- Carries one robot joint's output to the next link and strains measurably, for two independent sets of strain gauges on one flat face.
- Datum: the reducer's output face, z toward the link; angles anticlockwise as seen from the reducer.
- Reducer: sixteen M5 threads on a 62 mm circle; centring recess 40 mm across, 1 deep. Inside it a 35 mm shaft end turns fast and stands out to z = 1.
- A 12 mm cable tube, held over 18 mm, runs back through that shaft's 29 mm bore.
- Link: bore 111 mm, shoulder at z = 17. On some joints it is held by twelve M4 along the axis on a 101 mm circle, every 30°, with a 3 mm pin at 37.5°. On others by radial screws at z = 11.5: 5 mm dowels at 15, 105, 195 and 255°, M4 at the other odd multiples of 15°.
- A lip seal runs on the rim near z = 1 to 4.
- The gauges' circuit board sits on the hub's link side, on two M3 threads on a 21 mm circle, at 0 and 180°.
- Torque 140 N m lasting, 210 peak; tilt as much.
- 1,000 a year.

Gauges want a steel that springs back exactly, and the seal wants a hard, smooth rim. 42CrMo4 gives both. The piece is round, so it is turned, and the windows and holes are milled and drilled.

A hub 9 mm thick bolts to the reducer. Six spokes lead from it to a rim 10 mm thick. Each spoke is 3.5 mm wide at its waist, 8 high and centred on a radius of 42. At 210 N m it carries 833 N, a mean shear of 30 MPa: enough to read and far from yield. Equal tilt loads the outermost spoke with up to 2 × 210 / (6 × 0.042) = 1.7 kN, or 60 MPa, so the gauges must be calibrated for tilt too. The spokes' link side is flush with the hub, one flat face for the gauges.

Axial threads sit between the radial holes, so one piece serves both kinds of link. A 16 mm boss grips the cable tube over 18 mm. A groove round it leaves the fast shaft 1 mm of air.

The part in CadQuery (millimetres):

```python
"""Torque sensor 25. Here z runs toward the reducer, whose output face is at z = 5: the brief's z is 5 minus this one."""

import math
import cadquery as cq

PITCH = 0.7
CLEAR = 5.5
SLIP = 0.03
TIGHT = 0.02
LEAD_IN = 0.5
PIN = 3
PIN_SUNK = 5.5
OUTPUT_Z, RELIEF_Z, SENSOR_END, SEAL_W, SEAL_LEAD = 5, 3, -12, 4, 1
RIM_SCREWS, RIM_SCREW_Z, RIM_THREAD, RIM_PIN = 12, -6.5, 9, 37.5
RIM_DOWELS = (15, 105, 195, 255)
DOWEL_HOLE = 4.99  # reamed through link and sensor together, with the rim on its shoulder: an m6 dowel is 0.006 to 0.022 tight in both
SPOKES = 6
WINDOW_W = 6
SENSOR_BOARD_SCREWS = 21
HUB_SCREWS = 16
TUBE_SEAT = 18
TUBE_BOSS = 16
CABLE_TUBE = 12
CABLE_BORE = 10

flange_d, shaft, out_circle = 115, 35, 62
hub_t, recess, spoke, rim_circle = 9, 91, 3.5, 101
web, relief = OUTPUT_Z - hub_t, shaft + 2
tube_z = web + 1.5
sensor_d = flange_d - 4
window_r = recess / 2 - WINDOW_W / 2 - 0.5


def chamfered(profile):
    """The corners of a closed profile; a third number chamfers that corner."""
    points = []
    for before, corner, after in zip([profile[-1], *profile], profile, [*profile[1:], profile[0]]):
        if len(corner) == 2:
            points.append(corner)
            continue
        for other in (before, after):
            share = corner[2] / math.dist(corner[:2], other[:2])
            points.append(tuple(c + (o - c) * share for c, o in zip(corner[:2], other)))
    return points


def polar(r, angle):
    return (r * math.cos(math.radians(angle)), r * math.sin(math.radians(angle)))


def bolt_holes(circle, n, z, d, depth):
    return cq.Workplane("XY", origin=(0, 0, z)).polarArray(circle / 2, 0, 360, n).circle(d / 2).extrude(depth)


def rim_hole(angle, d):
    depth = (sensor_d - recess) / 2 + 1
    hole = cq.Workplane("YZ", origin=(sensor_d / 2, 0, RIM_SCREW_Z)).circle(d / 2).extrude(-depth)
    return hole.rotate((0, 0, 0), (0, 0, 1), angle)


RIM_ANGLES = [a for k in range(RIM_SCREWS) if (a := 360 * (k + 0.5) / RIM_SCREWS) not in RIM_DOWELS]

rim, pilot, hub = (sensor_d - SLIP) / 2, shaft / 2 + 2.5 - SLIP / 2, window_r - WINDOW_W / 2 - 0.5
seat, stop, boss, top = CABLE_TUBE / 2, CABLE_BORE / 2 + 0.3, TUBE_BOSS / 2, tube_z + TUBE_SEAT
sensor_profile = [
    (seat, tube_z), (stop, tube_z), (stop, web, LEAD_IN), (recess / 2, web),
    (recess / 2, SENSOR_END, LEAD_IN), (rim, SENSOR_END, LEAD_IN),
    (rim, SEAL_W - SEAL_LEAD), (rim - LEAD_IN, SEAL_W), (hub, SEAL_W), (hub, OUTPUT_Z),
    (pilot, OUTPUT_Z), (pilot, OUTPUT_Z + 0.9, 0.3), (boss, OUTPUT_Z + 0.9),
    (boss, top, LEAD_IN), (seat, top, LEAD_IN),
]
sensor = cq.Workplane("XZ").polyline(chamfered(sensor_profile)).close().revolve(360, (0, 0, 0), (0, 1, 0))

# room for the wave generator's end
sensor = sensor.cut(
    cq.Workplane("XY", origin=(0, 0, RELIEF_Z))
    .circle(relief / 2)
    .circle(TUBE_BOSS / 2)
    .extrude(OUTPUT_Z + 1 - RELIEF_Z)
)

# windows between the spokes
land = math.degrees((spoke + WINDOW_W) / window_r)
start, middle, end = land / 2, 180 / SPOKES, 360 / SPOKES - land / 2
inner, outer = window_r - WINDOW_W / 2, window_r + WINDOW_W / 2
window = (
    cq.Workplane("XY", origin=(0, 0, web))
    .moveTo(*polar(outer, start))
    .threePointArc(polar(outer, middle), polar(outer, end))
    .tangentArcPoint(polar(inner, end), relative=False)
    .threePointArc(polar(inner, middle), polar(inner, start))
    .tangentArcPoint(polar(outer, start), relative=False)
    .close()
    .extrude(hub_t)
)
for k in range(SPOKES):
    sensor = sensor.cut(window.rotate((0, 0, 0), (0, 0, 1), 360 * k / SPOKES))

sensor = sensor.cut(bolt_holes(out_circle, HUB_SCREWS, web, CLEAR, hub_t))
sensor = sensor.cut(bolt_holes(SENSOR_BOARD_SCREWS, 2, web, 3, hub_t))

for angle in RIM_ANGLES:
    sensor = sensor.cut(rim_hole(angle, 4))
for angle in RIM_DOWELS:
    sensor = sensor.cut(rim_hole(angle, DOWEL_HOLE))

# tapped holes and pin seat in the rim's end
sensor = sensor.cut(bolt_holes(rim_circle, RIM_SCREWS, SENSOR_END, 4, RIM_THREAD))
sensor = sensor.cut(bolt_holes(rim_circle, RIM_SCREWS, SENSOR_END, 4 - PITCH, RIM_THREAD + 2 * PITCH))
sensor = sensor.cut(
    cq.Workplane("XY", origin=(0, 0, SENSOR_END))
    .moveTo(*polar(rim_circle / 2, RIM_PIN))
    .circle((PIN - TIGHT) / 2)
    .extrude(PIN_SUNK)
)

result = sensor
```
